This part rests on a circulating chain of suction feet and carries half a cleaning robot. From the datum, the chain line is an arc of radius 336 mm about it, two corners of radius 68 about (±218.2, -155.6), and a straight at y = -87.6. Guide rollers, 22 mm across, rise 6 mm past the underside and need 0.8 mm steel linings on both sides; nothing else keeps them on their pins. Weight rollers press up with 400 N each, 18 to 34 mm outside the line, along the arc and the straight and up to 10 mm into the corners. Eight spacers with 12 mm spigots, 2.5 long, meet it at (±80, -140), (±80, -296), (±170, -245) and (±132, -116); the frame's equal spigots enter the first four from above, and M6 bolts pass all eight. A gear motor with a 40 mm pilot sits on top at (218.2, -155.6), with M5 screws at (40, 6), (0, 40), (-40, 6) and (0, -62) from there. An M8 x 1 sensor looks at the pins at (0, -336). A rotary feed, 46 mm across, stands up through the part at (0, -212). It is wet and carried by hand; 30 a year.

Guiding the rollers takes a groove, and everything else is flat, so this is a 10 mm 6061 plate. A laser cuts the outline; a router cuts the groove and the bores. The groove is 24.1 mm wide: 22.4 for the rollers, two linings and their glue. At 6.5 mm deep it leaves 0.5 mm over the rollers, so its 3.5 mm floor keeps them on their pins.

The rim reaches 33 mm outside the chain line as a path for the weight rollers. It keeps its 33 mm round the corners, which gives them a radius of 101 mm. Corners of 112 mm would start over 20 mm too soon: at the end of a standing foot's run, its leading roller would have only about 9 of its 15 mm on the rim, and at 101 mm it has 13. Inside, the plate is cut away from 19 mm behind the line to save mass. Tabs 26 mm wide remain for the spacers and for the motor's far screw, and a 104 mm disc for the motor's seat. The rotary feed stands in the opening between them. The motor's bore has its 0.5 mm lead-in on the top edge, since the pilot enters from above; on the underside it wouldn't guide the pilot. The four holes shared with the frame are bored 12 mm right through, so one bore aligns both spigots. Hard anodising protects the running face.

The model, in CadQuery:

```python
"""Left upper track plate."""

import math
import cadquery as cq

ARC_R = 336
LINK = 68  # chain pitch; also the radius of the track's corners and of the sprocket
ARC_HALF = 54.5  # half the arc's angle, at which twenty links close
CORNER_X = (ARC_R - LINK) * math.sin(math.radians(ARC_HALF))
CORNER_Y = -(ARC_R - LINK) * math.cos(math.radians(ARC_HALF))
CORNERS = [(s * CORNER_X, CORNER_Y) for s in (-1, 1)]  # this plate's motor sits in the second
PLATE_T = 10
PLATE_EDGE = 33  # the load rollers run on this rim, and a little way into the corners
PLATE_INSIDE, PLATE_TAB, WINDOW_R = 19, 26, 8  # a plate is a ring, with a tab for each spacer
GUIDE_ROLLER = (7, 22, 6)  # track roller LR607
TRACK_W = GUIDE_ROLLER[1] + 0.4  # between the wear bands, which line both flanks of the groove
BAND_T = 0.8
BAND_GLUE = 0.05
GROOVE_W, GROOVE_DEPTH = TRACK_W + 2 * (BAND_T + BAND_GLUE), 6.5
ARM_X = 80  # cross arms of the frame
FRAME_BOLTS = [(s * ARM_X, y) for s in (-1, 1) for y in (-140, -296)]
PLATE_BOLTS = [(s * x, y) for s in (-1, 1) for x, y in ((170, -245), (132, -116))]
SPACERS = FRAME_BOLTS + PLATE_BOLTS
SPIGOT_D = 12
SPIGOT_SEAT = 3
INDEX_AT = (0, -ARC_R)
GEARBOX_PILOT = 40
GEARBOX_SEAT = 104
GEARBOX_EARS = [(40, 6), (0, 40), (-40, 6), (0, -62)]
LEAD = 0.5
CLEAR = {2: 2.4, 3: 3.4, 4: 4.5, 5: 5.5, 6: 6.6, 8: 9, 12: 13.5}  # clearance holes


def polar(r, angle, about=(0, 0)):
    return about[0] + r * math.cos(math.radians(angle)), about[1] + r * math.sin(math.radians(angle))


def bearing_of(point, centre):
    return math.degrees(math.atan2(point[1] - centre[1], point[0] - centre[0]))


def lead_in(plate, face, diameters):
    """Chamfers the mouths of holes."""
    return (
        plate.faces(face)
        .edges("%CIRCLE")
        .filter(lambda e: any(abs(e.radius() - d / 2) < 0.01 for d in diameters))
        .chamfer(LEAD)
    )


def slot(start, end, width):
    """A slot between two centres."""
    middle = ((start[0] + end[0]) / 2, (start[1] + end[1]) / 2)
    return (
        cq.Workplane("XY")
        .pushPoints([middle])
        .slot2D(math.dist(start, end) + width, width, bearing_of(end, start))
    )


def track_outline(out):
    """The chain line, grown by out."""
    r, y, corner = ARC_R + out, CORNER_Y + LINK + out, LINK + out
    start, end = polar(r, -90 - ARC_HALF), polar(r, -90 + ARC_HALF)
    return (
        cq.Workplane("XY")
        .moveTo(*start)
        .threePointArc((0, -r), end)
        .threePointArc(polar(corner, ARC_HALF / 2, CORNERS[1]), (CORNER_X, y))
        .lineTo(-CORNER_X, y)
        .threePointArc(polar(corner, 180 - ARC_HALF / 2, CORNERS[0]), start)
        .close()
    )


def gearbox_screws(drive_at):
    return [(drive_at[0] + x, drive_at[1] + y) for x, y in GEARBOX_EARS]


def plate_windows(drive_at):
    """What is left open inside the ring, between the spacers' tabs and the drive's seat."""
    inside = track_outline(-PLATE_INSIDE).extrude(PLATE_T)
    for x, y in SPACERS + gearbox_screws(drive_at)[-1:]:
        on_track = (x, CORNER_Y + LINK) if y > CORNER_Y else polar(ARC_R, bearing_of((x, y), (0, 0)))
        inside = inside.cut(slot((x, y), on_track, PLATE_TAB).extrude(PLATE_T))
    inside = inside.cut(cq.Workplane("XY").pushPoints([drive_at]).circle(GEARBOX_SEAT / 2).extrude(PLATE_T))

    windows = []
    for face in inside.faces(">Z").vals():
        if face.Area() > PLATE_TAB ** 2:
            for opening in face.outerWire().offset2D(-WINDOW_R):
                for wire in opening.offset2D(WINDOW_R):
                    windows.append(cq.Solid.extrudeLinear(wire, [], cq.Vector(0, 0, -PLATE_T)))
    return windows


def track_plate(drive_at):
    """Rim, groove, windows and spigot seats. The grooved face lies at z = 0."""
    groove = track_outline(GROOVE_W / 2).extrude(GROOVE_DEPTH).cut(
        track_outline(-GROOVE_W / 2).extrude(GROOVE_DEPTH)
    )
    plate = track_outline(PLATE_EDGE).extrude(PLATE_T).cut(groove)
    rim, island = sorted(plate.faces("<Z").vals(), key=lambda face: face.Area())
    plate = plate.newObject(rim.innerWires()[0].Edges() + island.Edges()).chamfer(LEAD)
    for window in plate_windows(drive_at):
        plate = plate.cut(window)
    return plate.pushPoints(SPACERS).circle(SPIGOT_D / 2).cutBlind(SPIGOT_SEAT)


drive_at = CORNERS[1]

plate = (
    track_plate(drive_at)
    .pushPoints(PLATE_BOLTS).circle(CLEAR[6] / 2).cutBlind(PLATE_T)
    .pushPoints(FRAME_BOLTS).circle(SPIGOT_D / 2).cutBlind(PLATE_T)  # the frame's spigots stand in these from above
    .pushPoints([drive_at]).circle(GEARBOX_PILOT / 2).cutBlind(PLATE_T)
    .pushPoints(gearbox_screws(drive_at)).circle(5 / 2).cutBlind(PLATE_T)  # M5
    .pushPoints([INDEX_AT]).circle(8 / 2).cutBlind(PLATE_T)  # M8 x 1
)
plate = lead_in(plate, "<Z", [SPIGOT_D])
plate = lead_in(plate, ">Z", [SPIGOT_D, GEARBOX_PILOT])  # the motor's pilot enters from above

result = plate
```
